Six LEDs on a narrow board should look like one even line of light in the side of a robot's head. Design the piece between the board and the slit in the wall.

Measure along the board from the microphone in its middle, and outward from the board's face. The LEDs sit at ±3.25, ±9.75 and ±16.25 mm. Two screw heads, 1.33 mm high, are at ±13. Two 1.2 mm holes through the 0.8 mm board, at −18.4 and +6.5, are free for mounting. The wall has a channel from −19.7 to +17.6, 4.2 mm high at both ends and up to 5 mm between. Its bottom is 3.35 mm from the board at −6.3, and comes closer by 1° toward both ends. The slit runs along the middle of that bottom, 0.7 mm high at −6.3 and up to 1.2 mm at the ends. The microphone hears through the board and needs a clear way out; a black foam tube, 4.5 mm across and 2 mm long, will seal round it.

There is no load but the fitting. Each robot has two, so 60,000 a year.

Bare LEDs, even 3 mm apart, would show as dots, so the guide is an opal bar that scatters their light. Polycarbonate is tough enough for pegs that are pressed in, and moulding gives bar and pegs in one shot.

The bar is 36.9 mm long, which spans the whole row of LEDs, and 4 mm high, which leaves 0.1 mm above and below at the channel's ends. Its back stands 1.45 mm off the board, just clear of the 1.33 mm screw heads. The foam tube is squeezed from 2 to 1.45 mm there and seals.

The outer face follows the channel's bottom at a distance of 0.1 mm, so it is highest at −6.3 mm, where the bar is 1.8 mm thick, and falls by 1° toward both ends.

Two feet set the height. Their pegs, 1.26 mm across, press into the 1.2 mm holes, so no screw or glue is needed. A 1 mm hole through the bar lets the sound in.

The bar alone cannot make an even line of six LEDs. Its face is at most 3.25 mm from the board, half the LEDs' pitch. Midway between two LEDs their light comes in at 45°, and 2 × cos⁴ 45° = 0.5, so the face gets about half of what it gets before an LED. The opal softens the dots, but they would show. So the board's designer is asked to replace the six by twelve 1 mm LEDs, 3 mm apart from −16.5 to +16.5, which brings the weakest spots between them above 95%, except near the tube. A thirteenth goes at −19, because the bar runs on there and its end would get only 25%. Each gets 6/13 of the current, so that the supply still suffices. The screws, feet and tube stand in their way, so they go in a row 2.3 mm above the middle, and the tube's designer is asked to shrink it to 3.5 mm across. The bar's pegs keep to the holes at −18.4 and +6.5, whatever the LEDs' pitch. The sound hole is as high as the slit and will still leave a dark gap at least 1 mm long. Beside it the black tube hides the nearest LED on its far side, so 1 mm from the microphone the line is about a quarter dimmer, and it is above 95% only from about 4 mm away. No bar can cure this while the microphone hears through the slit. The lead engineer must choose: accept the gap, or move the microphone and give it a hole of its own in the wall. The line also fades toward the bar's ends, to about 60% at +17.4 and 75% at −19.5.

The model, in CadQuery:

```python
"""Light guide. An opal bar behind the slit. Its origin lies in the outer face of the strip, the LED board; the microphone is at x = 1.8, and z points outward. Its own face follows the channel's bottom."""

import math
import cadquery as cq

DRAFT = 1
SLOPE = math.tan(math.radians(DRAFT))
FIT = 0.1
HEAD_W = 54
SEAM_Y = -4.5
GROOVE_DEPTH = 1
CHEEK_BOSS_X = 18.1
THIN_BOARD = 0.8
STACK_H = 3
MIC_Y = 1.8
GUIDE_PEG_YS = (-16.6, 8.3)  # at the strip's free holes, whatever the LEDs' pitch
GUIDE_FRONT, GUIDE_REAR, GUIDE_W, GUIDE_LIFT, GUIDE_PEG_D = -17.7, 19.2, 4, 1.45, 1.2
CHANNEL_X = HEAD_W / 2 - GROOVE_DEPTH + 0.05  # the guide's channel breaks through the floor of a groove in the wall's outside, which opens the slit
MIC_PORT = 1
SIDE_X = CHEEK_BOSS_X + THIN_BOARD  # outer face of the board on which the LED board is stacked, from the head's middle
STRIP_X = SIDE_X + STACK_H


def drafted(y):
    """How far the head's sides have come in at y."""
    return abs(y - SEAM_Y) * SLOPE


face = CHANNEL_X - FIT - STRIP_X - THIN_BOARD
guide = (
    cq.Workplane("XZ")
    .polyline([(GUIDE_FRONT, GUIDE_LIFT), (GUIDE_REAR, GUIDE_LIFT), *[(y, face - drafted(y)) for y in (GUIDE_REAR, SEAM_Y, GUIDE_FRONT)]])
    .close()
    .extrude(GUIDE_W / 2, both=True)
)

# feet, whose pegs are pressed into the strip
feet = cq.Workplane("XY").pushPoints([(y, 0) for y in GUIDE_PEG_YS])
guide = (
    guide.union(feet.circle(1).extrude(GUIDE_LIFT))
    .union(feet.circle(GUIDE_PEG_D / 2 + 0.03).extrude(-THIN_BOARD))
    .faces("<Z")
    .edges()
    .chamfer(0.2)
)

guide = guide.cut(cq.Workplane("XY").center(MIC_Y, 0).circle(MIC_PORT / 2).extrude(2 * face))

result = guide
```
